A hollow piston in a vacuum cylinder is sealed by a rolling diaphragm, whose inner edge is gripped on top of this part. Below is the piston's wall, 272 mm outside and 12 mm thick. The diaphragm is a 2 mm rubber skin that comes up the wall, turns inward and ends in a bead hanging beneath it, from 246 to 256 mm across and 3 mm high. A clamp ring presses it down from above. This ring is 272 mm outside and 196 mm inside, with a 243 mm step 4 mm deep underneath and twelve 9 mm holes on a 220 mm circle. Bead and skin should both be squeezed by a fifth. The diaphragm pulls with about 450 N; 80 pistons are built each year.

The grip depends on one depth. A recess 2.4 mm deep squeezes the 3 mm bead by a fifth. The clamp ring's 4 mm step stands on the recess's floor, so 1.6 mm is left over the rim's face for the 2 mm skin, again a fifth.

The recess is 257 mm across. With the 243 mm step it forms a groove 7 mm wide for the 5 mm bead, which has room to spread. The top outer edge is rounded to 3 mm, where the skin turns down the wall.

The part is a laser-cut S355 ring, 272 by 196 mm and 24 mm thick, welded to the wall. Face, recess and edge are turned after welding, as distortion would spoil the squeeze. Twelve blind M8 holes, with 15 mm of thread, leave 4 mm of metal beneath.

CAD program (FreeCAD, mm):

```python
"""Piston rim. Its recess and the clamp ring's step form the groove for the diaphragm's inner bead."""

import FreeCAD as App
import Part
from FreeCAD import Vector
from math import cos, radians, sin

COARSE = {2: 0.4, 3: 0.5, 4: 0.7, 5: 0.8, 6: 1.0, 8: 1.25, 10: 1.5}
PISTON_D = 272
RIM_T = 24
RIM_BORE = 196
RIM_BOLT_R = 110
EDGE_R = 3
SKIN_BORE = 246
BEAD_W = 5
BEAD_PLAY = 0.5
GROOVE_H = 2.4
RIM_TAP = 15
RIM_RECESS_D = SKIN_BORE + 2 * (BEAD_W + BEAD_PLAY)


def ring(outside, inside, height):
    return Part.makeCylinder(outside / 2, height).cut(Part.makeCylinder(inside / 2, height))


def polar(radius, angles):
    return [(radius * cos(radians(a)), radius * sin(radians(a))) for a in angles]


def evenly(radius, count, start=0):
    return polar(radius, [start + 360 * k / count for k in range(count)])


def holes(part, spots, diameter, z, depth):
    """Holes along +z from the height z."""
    return part.cut([Part.makeCylinder(diameter / 2, depth, Vector(x, y, z)) for x, y in spots])


def blind_threads(part, spots, size, z, depth):
    """Tapped holes down from the height z, with the tap drill two pitches deeper."""
    drill_depth = depth + 2 * COARSE[size]
    part = holes(part, spots, size, z - depth, depth)
    return holes(part, spots, size - COARSE[size], z - drill_depth, drill_depth)


def edges_at(part, radius, z):
    return [e for e in part.Edges if isinstance(e.Curve, Part.Circle) and abs(e.Curve.Radius - radius) < 0.01 and abs(e.Curve.Center.z - z) < 0.01]


RIM_BOLTS = evenly(RIM_BOLT_R, 12, 15)

rim = ring(PISTON_D, RIM_BORE, RIM_T)
rim = rim.makeFillet(EDGE_R, edges_at(rim, PISTON_D / 2, RIM_T))
rim = holes(rim, [(0, 0)], RIM_RECESS_D, RIM_T - GROOVE_H, GROOVE_H)
rim = blind_threads(rim, RIM_BOLTS, 8, RIM_T - GROOVE_H, RIM_TAP)

result = rim
Part.show(result)
```
